- Hinge pin of a spring-balanced arm on a medical cart.
- Datum: the arm's middle plane.
- The arm's two side walls have 12 mm holes. They are 4 mm thick, 3.5 mm round the hole, and their outer faces are 28 mm either side of the plane.
- Between them a knuckle turns on two lined bushes, 12 mm bore and 10 mm long, from 11 to 21 mm either side.
- A cap closes each end. It is 4 mm thick, must pull tight on the side wall, and is fixed by a central M5 x 16 countersunk screw.
- Load: up to 3,100 N across the pin, shared by both sides, with slow turning through 65°.
- The pin must go in after the arm's first half is laid down.
- 600 a year, four per cart.

With 1,550 N on each side, acting about 10 mm from bush to wall, the bending moment is 15.5 N m. On an 11.95 mm pin with a thread down its middle that is roughly 95 MPa, well within stainless 420. The same steel gives the bushes a smooth surface that does not rust.

The pin is turned in one chucking and parted, then its second end is faced and tapped. It is plain from end to end, so it slides in from either side. The diameter of 11.95 mm leaves 0.05 mm of play in the bushes. Their pressure is 1,550 / (12 x 10) = 13 MPa.

It is 55.8 ±0.05 mm long, 0.2 mm less than the width of the arm, because the caps must pull tight on the walls. At the full 56 mm, a pin 0.1 mm too long, or an arm 0.1 mm too narrow, would keep a cap up to 0.1 mm off its wall. At 55.85 mm at most, the pin is shorter than any arm at least 55.9 mm wide, and the second screw draws both caps onto their walls. Each end has an M5 thread 13 mm deep. The screw reaches at most 12 mm into it and cannot bottom. Chamfers of 0.5 mm lead the pin into the bushes.

CAD program (FreeCAD, mm):

```python
"""Pivot shaft."""

import FreeCAD as App
import Part
from FreeCAD import Vector

RUN_PLAY = 0.05
ARM_W = 56
PIVOT_D = 12
PIVOT_L, PIVOT_THREAD = ARM_W - 0.2, 13  # length ±0.05; shorter than the arm is wide, so that the caps pull tight on its walls
PITCH = {3: 0.5, 4: 0.7, 5: 0.8, 6: 1, 8: 1.25, 10: 1.5, 12: 1.75}
LEAD_IN = 0.5
Z = Vector(0, 0, 1)


def drill(d, depth, place, out):
    return Part.makeCylinder(d / 2, depth, place, -out)


def tap(m, depth, place, out):
    """A blind thread, and the core hole below it."""
    thread = drill(m, depth, place, out)
    core = drill(m - PITCH[m], depth + 2.5 * PITCH[m], place, out)
    return thread.fuse(core)


d = PIVOT_D - RUN_PLAY
length = PIVOT_L
m = 5
depth = PIVOT_THREAD

r, end = d / 2, length / 2
shaft = Part.makeCylinder(r, length, Vector(0, 0, -end))
rims = [e for e in shaft.Edges if isinstance(e.Curve, Part.Circle)]
shaft = shaft.makeChamfer(LEAD_IN, rims)
shaft = shaft.cut(tap(m, depth, Vector(0, 0, end), Z))
shaft = shaft.cut(tap(m, depth, Vector(0, 0, -end), -Z))

result = shaft
Part.show(result)
```
